To release a small catch, a finger pushes on a lever below its pivot, and this part is that lever. Measured down from the pivot, the catch has a flat outer face from 12 mm above to 9 mm below, with M2 threads 6 mm down and 4.75 mm to each side. A screw head 16 mm down serves as the button. Its M3 shank must reach inward and guide a 4.5 mm coil spring. The upper part moves in a jaw 18 mm wide. Allow for a hard push of 20 N. It is handled daily indoors; 200 a year are needed.

The lever only has to carry a push some 7 mm beyond the catch's lower end, so flat sheet will do. In 2 mm 5052, 17.6 mm wide, a 20 N push gives 20 x 7 / 11.7 = 12 MPa, and the plate hardly bends.

It is laser-cut to 17.6 x 30 mm, from 8 mm above the pivot to 22 mm below. That leaves 0.2 mm on each side in the jaw, a long seat on the catch, and metal all round the button. The corners have a 3 mm radius for fingers.

Two 2.4 mm holes take the M2 screws. The button's hole has an M3 thread in the plate, so one screw is both the push button and the spring's guide. Black anodising stands up to handling.

The model, in FreeCAD:

```python
"""Latch tail."""

import FreeCAD as App
import Part
from FreeCAD import Vector

CLEAR = {2: 2.4, 3: 3.4, 4: 4.5, 5: 5.5}
PIVOT_V = -18
LATCH_W = 17.6
TAIL_T, TAIL_V0, TAIL_V1, TAIL_R, TAIL_SCREW_X, TAIL_SCREW_V = 2, -10, -40, 3, 4.75, -24
BUTTON_V = -34  # the finger presses this screw's head, and its shank guides the spring
TAIL_HOLES = [(s * TAIL_SCREW_X, TAIL_SCREW_V - PIVOT_V) for s in (-1, 1)]
BUTTON_AT = (0, BUTTON_V - PIVOT_V)

tail = Part.makeBox(LATCH_W, TAIL_V0 - TAIL_V1, TAIL_T, Vector(-LATCH_W / 2, TAIL_V1 - PIVOT_V, 0))
corners = [e for e in tail.Edges if abs(e.Length - TAIL_T) < 1e-6]
tail = tail.makeFillet(TAIL_R, corners)

holes = [Part.makeCylinder(CLEAR[2] / 2, TAIL_T + 2, Vector(x, y, -1)) for x, y in TAIL_HOLES]
holes.append(Part.makeCylinder(3 / 2, TAIL_T + 2, Vector(*BUTTON_AT, -1)))
tail = tail.cut(holes)

result = tail
Part.show(result)
```
